This piece gives the right flank of a home robot's base a soft surface that people may brush against. It lies on a rigid hull from y = -178 to 310 mm (x from the midplane, z from the floor), whose outside is flat at x = 227, turns under below z = 94, rounds over at the top with radius 23 about x = 204, z = 173, and slopes down inward into a hollow of radius 42 about x = 154, z = 217, as far as the hull's edge at x = 152. Its neighbours stand 2 mm proud of the hull and should end flush: two 13 x 34 mm sensor seats at z = 153, 20 mm from the ends and tilted 45 degrees. A stop button with a 30 mm head sits at y = -112, z = 155, a 6 x 24 mm light on the rim at x = 206, y = -124, and a deck tray ends at x = 180, with corners of radius 44 about x = 136, 43 mm from the hull's ends. Screw heads of 7.6 mm at z = 75.6 must stay reachable. 100 a year.

I use a 2 mm polyester cloth, bonded over its whole area, so it comes out flush with the sensor seats and can't ruck when the robot rubs along a wall. A laser cuts the outline and every opening in one go and seals the edges, which would otherwise fray around so many holes. The cloth is then shaped over a form of the hull.

The hem lies at z = 84. That covers the whole upright flank and leaves almost 5 mm above the screw heads, so they can be undone without touching the cloth. At the top the cloth runs over the rim and stops at x = 181, 1 mm from the tray. It follows the tray's rounded corners at the same distance as far in as x = 156, where a straight cut ends it 4 mm short of the hull's edge.

The openings are only slightly larger than what they surround: 30.4 mm for the button, 6.6 x 24.6 for the light and 0.3 mm all round for the sensor seats.

CAD program (CadQuery, mm):

```python
"""Right base cloth."""

import math
import cadquery as cq

HULL_SHEET = 2.28
BASE_HALF, BASE_FLOOR, DECK_Z, BASE_FRONT, BASE_REAR = 229, 18, 177, -178, 310
BILGE_R, RIM_R, RIM_Z, COVE_R, COVE_X = 78, 25, 173, 40, 154
CLOTH = 2
CLOTH_HEM_Z = 84
CORNER_SETBACK = 20
CORNER_Z = 153
CORNER_DIP = 45
CORNER_WINDOW = (13, 34)
TRAY_HALF = 181
TRAY_R = 45
LIP_X = 152
LIGHT_X, LIGHT_Y, LIGHT_W, LIGHT_L = 206, -124, 6, 24
BUTTON = (-112, 155)
BUTTON_D = 30
FAR = 700
CORNER_WALL = CLOTH + HULL_SHEET
MIDDLE_Y = (BASE_FRONT + BASE_REAR) / 2


def polar(r, angle, centre):
    return (centre[0] + r * math.cos(math.radians(angle)), centre[1] + r * math.sin(math.radians(angle)))


def base_core():
    """The right half of the base, out to the middle of the cloth's layer."""
    bilge_r, rim_r, cove_r = BILGE_R - CLOTH / 2, RIM_R - CLOTH / 2, COVE_R + CLOTH / 2
    bilge = (BASE_HALF - BILGE_R, BASE_FLOOR - CLOTH + BILGE_R)
    rim = (BASE_HALF - RIM_R, RIM_Z)
    cove = (COVE_X, DECK_Z + COVE_R)
    # where the rim's arc ends, on the straight that touches both rim and cove
    turn = math.degrees(
        math.atan2(cove[1] - rim[1], cove[0] - rim[0]) + math.asin((rim_r + cove_r) / math.dist(rim, cove))
    ) - 90
    return (
        cq.Workplane("XZ")
        .moveTo(0, bilge[1] - bilge_r)
        .lineTo(bilge[0], bilge[1] - bilge_r)
        .threePointArc(polar(bilge_r, -45, bilge), (bilge[0] + bilge_r, bilge[1]))
        .lineTo(rim[0] + rim_r, rim[1])
        .threePointArc(polar(rim_r, turn / 2, rim), polar(rim_r, turn, rim))
        .lineTo(*polar(cove_r, turn + 180, cove))
        .threePointArc(polar(cove_r, (turn + 450) / 2, cove), (cove[0], cove[1] - cove_r))
        .lineTo(0, cove[1] - cove_r)
        .close()
        .extrude(FAR, both=True)
    )


def corner_planes():
    """On the inside of the hull's wall, at its front and its rear: z points out, and x down toward the end."""
    along, down = polar(1, -CORNER_DIP, (0, 0))
    return [
        cq.Plane(
            origin=(BASE_HALF - CORNER_WALL, end - way * CORNER_SETBACK, CORNER_Z),
            xDir=(0, way * along, down),
            normal=(1, 0, 0),
        )
        for end, way in ((BASE_FRONT, -1), (BASE_REAR, 1))
    ]


def cloth_over(reach):
    """The part of the cloth's layer that lies in a solid."""
    faces = [face for sheet in base_core().faces().vals() for face in sheet.intersect(reach).Faces()]
    layers = [face.thicken(depth) for face in faces for depth in (CLOTH / 2, -CLOTH / 2)]
    return cq.Workplane(obj=layers[0].fuse(*layers[1:]).clean())


def make_right_base_cloth():
    """Over the hull's side and rim, to which all of it is bonded."""
    reach = cq.Workplane("XY", origin=(LIP_X + 4, BASE_FRONT, CLOTH_HEM_Z)).box(
        BASE_HALF - LIP_X - 4, BASE_REAR - BASE_FRONT, RIM_Z + RIM_R - CLOTH_HEM_Z, centered=False
    )
    tray = (
        cq.Workplane("XY", origin=(0, MIDDLE_Y, DECK_Z - 10))
        .rect(2 * TRAY_HALF, BASE_REAR - BASE_FRONT + 4)
        .extrude(FAR)
        .edges("|Z")
        .fillet(TRAY_R)
    )
    button = cq.Workplane("YZ").pushPoints([BUTTON]).circle((BUTTON_D + 0.4) / 2).extrude(FAR)
    light = (
        cq.Workplane("XY", origin=(LIGHT_X, LIGHT_Y, RIM_Z + 10))
        .rect(LIGHT_W + 0.6, LIGHT_L + 0.6)
        .extrude(FAR)
        .edges("|Z")
        .fillet(2)
    )
    reach = reach.cut(tray).cut(button).cut(light)
    width, length = CORNER_WINDOW
    for at in corner_planes():
        reach = reach.cut(cq.Workplane(at).slot2D(length + 0.6, width + 0.6).extrude(10))
    return cloth_over(reach.val())


result = make_right_base_cloth()
```
